Behind a robot's crosswise beam lies a cable chain that rolls out as the carriage moves. Its lower run, and the loose lines that lead to it, need something to lie on.

Measure along the beam from the two screws of the chain's fixed end, and across from the beam's back face.

- Lines arrive from a duct that ends 360 mm to the left. The chain's lower run reaches about 544 mm to the right.
- The chain is 68 wide and lies from 8 to 76 mm off the beam. Its two M5 screws are 24 and 60 mm off it.
- The chain rests 39.5 mm below the beam's top, whose edge has a 4 mm radius. The beam's back wall is 5 mm aluminium and can be tapped.
- Chain and lines weigh up to 5 kg and are shaken sideways at 13 m/s².
- Yearly need: 60.

This is a long, lightly loaded shelf, so 2 mm DC01 sheet, laser-cut, folded twice and powder-coated, does the job without tooling.

The section is a channel 80 mm wide outside. Its 76 mm inside leaves the chain 6 mm at the beam and 2 mm at the outer lip. The 18 mm lip keeps the chain from walking off when the beam is shaken. The back leg is 37 mm high, which ends just below the beam's rounded edge, so it lies flat on the wall.

Four M5 screws at 280 mm pitch hold the leg. At 900 mm long, the tray starts 348 mm left of the chain's screws, close to the duct, and ends 551 mm right of them, past the longest lower run. Two 5.5 mm holes in the floor take the chain's end, with nuts below, since 2 mm is too thin to tap.

CAD program (CadQuery, mm):

```python
"""X chain tray.

x = 0 is the beam's back face, and the tray lies at negative x; y = 0 is the underside of its floor, and y points up.
z = 0 is the middle of its length, and z runs to the left, seen from the beam's front; the chain's screws are at z = 101.5.
"""

import cadquery as cq

SIDES = (-1, 1)
CLEAR = {5: 5.5}


def spaced(count, pitch, middle=0):
    return [middle + (k - (count - 1) / 2) * pitch for k in range(count)]


TRAY_T = 2
CHAIN_WIDE = 68
CHAIN_X = -42  # middle of the chain's width
CHAIN_SCREW_Z = 101.5
X_TRAY_L = 900
X_TRAY_D = 80
BACK_H = 37
FRONT_H = 18
BEND = 2 * TRAY_T  # outside radius

# Folded sheet, its width centred on z = 0
tray = (
    cq.Workplane("XY")
    .moveTo(0, BACK_H)
    .lineTo(0, BEND)
    .tangentArcPoint((-BEND, 0), relative=False)
    .lineTo(-X_TRAY_D + BEND, 0)
    .tangentArcPoint((-X_TRAY_D, BEND), relative=False)
    .lineTo(-X_TRAY_D, FRONT_H)
    .lineTo(-X_TRAY_D + TRAY_T, FRONT_H)
    .lineTo(-X_TRAY_D + TRAY_T, BEND)
    .tangentArcPoint((-X_TRAY_D + BEND, TRAY_T), relative=False)
    .lineTo(-BEND, TRAY_T)
    .tangentArcPoint((-TRAY_T, BEND), relative=False)
    .lineTo(-TRAY_T, BACK_H)
    .close()
    .extrude(X_TRAY_L / 2, both=True)
)

# Clearance holes for the screws into the beam
beam_holes = (
    cq.Workplane("YZ", origin=(-TRAY_T, 0, 0))
    .pushPoints([(26, z) for z in spaced(4, 280)])
    .circle(CLEAR[5] / 2)
    .extrude(TRAY_T)
)

# Clearance holes for the two screws of the chain's end
chain_holes = (
    cq.Workplane("XZ", origin=(0, TRAY_T, 0))
    .pushPoints([(CHAIN_X + s * (CHAIN_WIDE / 2 - 16), CHAIN_SCREW_Z) for s in SIDES])
    .circle(CLEAR[5] / 2)
    .extrude(TRAY_T)
)

result = tray.cut(beam_holes).cut(chain_holes)
```
